This part closes the back of a pipette's ABS handle. Datum: handle axis, x rearward, y sideways, z up from the handle's lower end; mm.

- Seam: flat at x = 10.8, outer edges at y = ±10.3. Two locating tongues on the handle stand 1.2 past it, 1.6 inside the outline, from z = 21 to 101.9.
- Between the tongues the handle bulges past the seam, to radius 12.5 about its axis, from z = 2.6 to above the cover. A ridge on the bulge, 11.8 wide, reaches back to x = 16.3 from z = 15.5 to 64.
- An ejector strip, 8.4 wide with its back at x = 18.2, slides 8 down inside and leaves through the top. It needs guiding. Its thumb pad comes down to z = 107.3.
- Two 2 mm pins end at x = 10.7, y = ±7, z = 19. They must not work out.
- A sleeve's flange rises 2.6 into the lower end, 1.8 inside the outline.
- With the strip down, a service tool must reach a barb 4 wide at z = 3.5 to 6.5.
- Gripped all day, wiped with 70% ethanol, never reopened. 50,000 a year.

The cover is never reopened and the handle is ABS, so I mould it in ABS and weld it ultrasonically. A ridge 0.4 mm wide and 0.3 mm high along each seam melts first.

It is an open trough that leaves its mould straight to the rear. The side walls are 1.6 mm, but at that thickness right up to the seam they would touch the handle's tongues just as it closes, and the sloping top wall would overlap the tongues' ends by 0.02 mm. Tongues only 0.05 mm too wide a side would then hold the seam 0.13 mm open and weaken the weld. So for the first 1.5 mm behind the seam I set the inside of the side and top walls back by 0.1 mm. That gives the tongues 0.1 mm of play a side and at least 0.08 mm at the top. The lower end is open for the flange. At 103.5 mm tall it stays 3.8 mm below the lowered thumb pad.

The top wall has a slot 8.8 mm wide at the back, which guides the strip with 0.2 mm a side. The slot's flanks lean 3°, because core and cavity shut against each other there.

Two ribs start at x = 10.9, 0.2 mm behind the pins' ends, and shut them in. An opening near the lower end, 4.7 x 3.6 mm inside and 4.8 x 3.7 mm outside, lets the service tool in to the barb.

The part in FreeCAD (millimetres):

```python
"""Rear cover."""

import FreeCAD as App
import Part
from FreeCAD import Vector
from math import cos, radians, sin, tan

DRAFT = 0.6  # degrees
SHUT_OFF = 3  # degrees, at the edges where a mould's core shuts on its cavity
EJECT = 8
FRONT_R, SIDE_Y, BULGE_R, WALL = 13.3, 12.6, 12.5, 1.6
SEAM_X, SEAM_Y, CORNER_X, CORNER_Y, BACK_X, BACK_Y = 10.8, 10.3, 18.6, 7.1, 20, 4.8
COVER_H = 103.5
COVER_LEAN = 0.4
TONGUE_PLAY, RELIEF_L = 0.1, 1.5  # round the handle's tongues, which stand 1.2 past the seam
RIDGE_X = 16.3
PIN_D = 2
PIN_Y = 7
PIN_Z = 19
DIRECTOR_W, DIRECTOR_H = 0.4, 0.3  # the ridges that melt as the rear cover is welded
CAP_Z = 141.5
LATCH_Z = 11.5
LATCH_W = 4
EYE_H = 3.5
PUSHER_W, PUSHER_X, STRAP_X = 8.4, BACK_X - WALL - 0.2, RIDGE_X + 0.2


def prism(points, direction):
    return Part.Face(Part.makePolygon(points + points[:1])).extrude(direction)


def grip_section(inset):
    """Handle and rear cover together: round in front, faceted behind."""
    flat_x = (FRONT_R**2 - SIDE_Y**2) ** 0.5
    side = [(-flat_x, SIDE_Y), (flat_x, SIDE_Y), (SEAM_X, SEAM_Y), (CORNER_X, CORNER_Y), (BACK_X, BACK_Y)]
    points = [Vector(x, y, 0) for x, y in side] + [Vector(x, -y, 0) for x, y in side[::-1]]
    front = Part.Arc(points[-1], Vector(-FRONT_R, 0, 0), points[0]).toShape()
    plan = Part.Face(Part.Wire(Part.makePolygon(points).Edges + [front]))
    return plan.makeOffset2D(-inset, join=2)


def between_ends(low, high, draft=1):
    """A slab between two heights, with draft toward the rear."""
    rise = SEAM_X * tan(radians(draft))
    return prism(
        [
            Vector(SEAM_X, -SIDE_Y, low),
            Vector(2 * SEAM_X, -SIDE_Y, low + rise),
            Vector(2 * SEAM_X, -SIDE_Y, high - rise),
            Vector(SEAM_X, -SIDE_Y, high),
        ],
        Vector(0, 2 * SIDE_Y, 0),
    )


def make_cover_room():
    """The inside of the rear cover, and the guide for the pusher in its top; it runs out past both ends."""
    room = grip_section(WALL).translated(Vector(0, 0, -COVER_H)).extrude(Vector(0, 0, 2 * COVER_H))
    room = room.common(between_ends(-1, COVER_H - WALL))
    # next to the seam the walls stand back, so that the handle's tongues can't hold it open
    relief = grip_section(WALL - TONGUE_PLAY).translated(Vector(0, 0, -COVER_H)).extrude(Vector(0, 0, 2 * COVER_H))
    relief = relief.common(between_ends(-1, COVER_H - WALL + TONGUE_PLAY))
    relief = relief.common(Part.makeBox(SEAM_X + RELIEF_L, 2 * SIDE_Y, 3 * COVER_H, Vector(0, -SIDE_Y, -COVER_H)))
    room = room.multiFuse([relief, make_pusher_room(0.2, SHUT_OFF), Part.makeCylinder(BULGE_R + 0.1, CAP_Z)])
    room = room.common(between_ends(-0.5, COVER_H + 0.5, SHUT_OFF)).removeSplitter()
    length = BACK_X - SEAM_X
    for y in (-PIN_Y - 0.7, PIN_Y + 0.7):  # two ribs shut the cross pins in
        outlines = []
        for along in (0, length):
            x, grow = SEAM_X + 0.1 + along, along * tan(radians(DRAFT))
            w, h = (PIN_D + 0.6) / 2 + grow, 0.9 / 2 + grow
            corners = [(-w, -h), (w, -h), (w, h), (-w, h), (-w, -h)]
            outlines.append(Part.makePolygon([Vector(x, y + dy, PIN_Z + dz) for dy, dz in corners]))
        room = room.cut(Part.makeLoft(outlines, True, True))
    return room


def make_pusher_room(grow, draft):
    x, y, lean = PUSHER_X + grow, PUSHER_W / 2 + grow, (PUSHER_X - SEAM_X) * tan(radians(draft))
    guide = prism(
        [Vector(SEAM_X, -y - lean, 0), Vector(x, -y, 0), Vector(x, y, 0), Vector(SEAM_X, y + lean, 0)],
        Vector(0, 0, CAP_Z),
    )
    rear = [e for e in guide.Edges if e.CenterOfMass.x > x - 0.01 and e.BoundBox.ZLength > 1]
    return guide.makeFillet(0.6 + grow, rear)


def opening_outline(x, grow):
    w, h, r = (LATCH_W + 0.6) / 2 + grow, EYE_H / 2 + grow, 0.5 + grow
    z = LATCH_Z - EJECT + EYE_H / 2 - 0.3
    corners = []
    for i, (side, end) in enumerate([(1, 1), (-1, 1), (-1, -1), (1, -1)]):
        angles = [radians(90 * i + a) for a in (0, 45, 90)]
        corners.append([Vector(x, side * (w - r) + r * cos(a), z + end * (h - r) + r * sin(a)) for a in angles])
    edges = []
    for i, (start, middle, stop) in enumerate(corners):
        edges.append(Part.Arc(start, middle, stop).toShape())
        edges.append(Part.LineSegment(stop, corners[(i + 1) % 4][0]).toShape())
    return Part.Wire(edges)


def wedge(a, b):
    return [
        Vector(0, a.y, 0), Vector(a.x, a.y, 0), Vector(b.x, b.y, 0),
        Vector(b.x, -b.y, 0), Vector(a.x, -a.y, 0), Vector(0, -a.y, 0),
    ]


seam, corner, back = Vector(SEAM_X, SEAM_Y, 0), Vector(CORNER_X, CORNER_Y, 0), Vector(BACK_X, BACK_Y, 0)
lean = Vector(2 * COVER_LEAN, 0, COVER_H)

# the side facets run on from the handle's
cover = prism(wedge(seam, corner * 2 - seam), Vector(0, 0, COVER_H))
# the rear facets lean out toward the top
rear_facets = prism(wedge(corner * 3 - back * 2, back), lean)
cover = cover.common(rear_facets.translated(Vector(-COVER_LEAN, 0, 0)))
cover = cover.common(between_ends(0, COVER_H)).removeSplitter()

top = max(cover.Faces, key=lambda f: f.CenterOfMass.z)
cover = cover.makeFillet(0.6, [e for e in top.Edges if e.CenterOfMass.x > SEAM_X + 0.01])
cover = cover.cut(make_cover_room())

# With the pusher held down its eye lies behind this opening, and the service tool's tooth presses the sleeve's barb out of it
opening = Part.makeLoft(
    [opening_outline(STRAP_X, 0), opening_outline(BACK_X, (BACK_X - STRAP_X) * tan(radians(2)))], True, True
)
cover = cover.cut(opening)

# an energy director along each seam
directors = []
for side in (1, -1):
    y = side * (SEAM_Y - WALL / 2)
    directors.append(
        prism(
            [
                Vector(SEAM_X, y - DIRECTOR_W / 2, WALL),
                Vector(SEAM_X, y + DIRECTOR_W / 2, WALL),
                Vector(SEAM_X - DIRECTOR_H, y, WALL),
            ],
            Vector(0, 0, COVER_H - 2 * WALL),
        )
    )
cover = cover.multiFuse(directors).removeSplitter()

result = cover
Part.show(result)
```
